A thin 40 × 52 × 7 mm ball bearing takes the thrust of a strain wave gear's rotor, which I put at about 300 N either way, and this part keeps the bearing in its seat. With the bearing's rear face as datum, the surrounding wall lies 0.1 mm below it and has four M3 threads on a 59 mm circle; the bearing's inner ring, 44.2 mm across, turns with the shaft, its outer ring begins at 47.8 mm, the rotor turns 6.4 mm above the datum, and the motor's windings leave a space 89.6 mm across. It works dry inside a closed joint, and the yearly need is 1,500.

A flat ring does this job, so I cut it by laser from 2.5 mm 5052-H32 sheet and countersink it.

The 49 mm bore covers the bearing's outer ring by 1.5 mm all round and stays 2.4 mm clear of the turning inner ring. Because the bearing stands 0.1 mm proud, the ring presses on it before it can touch the wall.

Four M3 countersunk screws share the thrust, 300 / 4 = 75 N each. Their heads lie within the thickness, which leaves 6.4 − 2.5 = 3.9 mm to the rotor. The countersinks are 6.7 mm across and 1.7 mm deep, so sound metal remains under each head. The 68 mm outside diameter leaves 1.1 mm beyond them and stays well inside the windings.

The part in CadQuery (millimetres):

```python
"""Large bearing retainer, in its joint's frame: the bearing's rear face lies at z = -19.9, and z points from there toward the rotor."""

import cadquery as cq

end = -89
seal_w, disc_top_gap, lead = 4, 0.5, 1  # output
roller_w = 15
gear_w, gear_cup = 14, 24
ball_r, ball_w = 26, 7
front_lip = 3.1
RETAINER_T, RETAINER_SCREW, BALL_SHOULDER = 2.5, (3, 8), 1.5  # clamps the front bearing, which stands 0.1 proud of its seat
CLEAR = {3: 3.4, 4: 4.5, 5: 5.5, 6: 6.6, 8: 9}

# the stack from the output to the board: each station is the lower face of its part
disc_top = end + seal_w + disc_top_gap
roller_at = disc_top + lead
cup_at = roller_at + roller_w + 0.5
spline_at = cup_at + gear_cup
front_at = spline_at + gear_w
ball_at = front_at + front_lip
retainer_at, retainer_r, retainer_screws_r = ball_at + ball_w, ball_r + 8, ball_r + 3.5

m = RETAINER_SCREW[0]

result = (
    cq.Workplane("XY", origin=(0, 0, retainer_at))
    .circle(retainer_r)
    .circle(ball_r - BALL_SHOULDER)
    .extrude(RETAINER_T)
    # retainer screws
    .faces(">Z")
    .workplane(origin=(0, 0, 0))
    .polarArray(retainer_screws_r, 0, 360, 4)
    .cskHole(CLEAR[m], 2.24 * m, 90)
)
```
